Upright shaft that turns a cleaning disc under a window robot. Heights in mm from its lower end:
- 0 to 9: the disc's steel hub, bore 8.06 with two flats 5.55 apart. An M3 screw from below holds the disc and enters 6 mm.
- 11.5 to 16.5: sealed ball bearing 8 x 16 x 5, pressed on.
- 17.5 to 32.5: gear with the same bore and flats as the hub, put on from above.
- 32.5 to 33: loose shim, bore 5.05.
- 33.4 to 38.4: bronze bush, bore 5.

Torque is 2.4 N m, reversing, at up to 29 rpm. Suction can push the shaft up with as much as 49 N. The shaft must not drop out when the robot is lifted off the glass. Damp below the bearing, grease above. 120,000 a year.

Everything slides on from one end or the other, so the diameters step down from a collar in the middle. The collar is 10 mm across and 1 mm high. It rests on the bearing, which stops the shaft from dropping, and it carries the gear.

The bearing seat is 8.008 mm for a light press. The upper journal is 4.97 mm and runs in the bush. The step below it carries the shim, which passes the upward push to the bush after 0.4 mm of play.

Two pairs of flats, 5.5 mm apart and in line, drive the gear and the hub. The lower pair is the weakest place because the M3 hole runs up inside it. Counted as a 5.5 mm bar with a 3 mm bore, it sees 81 MPa at 2.4 N m, which is safe for 303 stainless steel. That grade also stands the damp and cuts freely. The shaft is turned from bar, then the flats are milled.

CAD program (OpenSCAD, mm):

```openscad
// Output shaft. Its lower end lies at z = 9, so each z here is 9 more than the brief's height.

$fn = 96;
eps = 0.01;

GEAR_Z = 26.5;
GEAR_HUB = 15;
SHAFT_D = 8.008;  // m5 in a 688 bearing
SHAFT_FLATS = 5.5;
SHAFT_COLLAR_D = 10;
SHAFT_JOURNAL_D = 4.97;
SHAFT_FOOT = 9;
SOCKET_TOP = 18;
BEARING_Z = 20.5;
SHAFT_TOP = 46.9;
SHAFT_TAP = [7.5, 10];  // M3: depth of the thread and of the drill's point
BEARING = [8, 16, 5];
SIDES = [0, 180];  // the two flats of a pair lie on opposite sides

r = SHAFT_D / 2;
collar = SHAFT_COLLAR_D / 2;
journal = SHAFT_JOURNAL_D / 2;
hub_top = GEAR_Z + GEAR_HUB;
tapped = SHAFT_FOOT + SHAFT_TAP[0];
point = SHAFT_FOOT + SHAFT_TAP[1];

module block(x0, x1, y0, y1, z0, z1) {
    translate([x0, y0, z0])
        cube([x1 - x0, y1 - y0, z1 - z0]);
}

// An (r, z) outline revolved about the z axis.
module turned(points) {
    rotate_extrude()
        polygon(points);
}

module flats(z0, z1) {
    for (a = SIDES)
        rotate([0, 0, a])
            block(-collar - eps, collar + eps, SHAFT_FLATS / 2, collar + eps, z0, z1);
}

module shaft() {
    difference() {
        turned([
            [0, SHAFT_FOOT], [r - 0.5, SHAFT_FOOT], [r, SHAFT_FOOT + 0.5],
            [r, BEARING_Z + BEARING[2]], [collar, BEARING_Z + BEARING[2]],
            [collar, GEAR_Z], [r, GEAR_Z],
            [r, hub_top - 0.5], [r - 0.5, hub_top],
            [journal, hub_top], [journal, SHAFT_TOP - 0.5],
            [journal - 0.5, SHAFT_TOP], [0, SHAFT_TOP]
        ]);
        flats(SHAFT_FOOT - eps, SOCKET_TOP + 0.5);
        flats(GEAR_Z, hub_top + eps);
        turned([
            [0, SHAFT_FOOT - eps], [1.5, SHAFT_FOOT - eps], [1.5, tapped],
            [1.25, tapped], [1.25, point - 0.45], [0, point]
        ]);
    }
}

shaft();
```
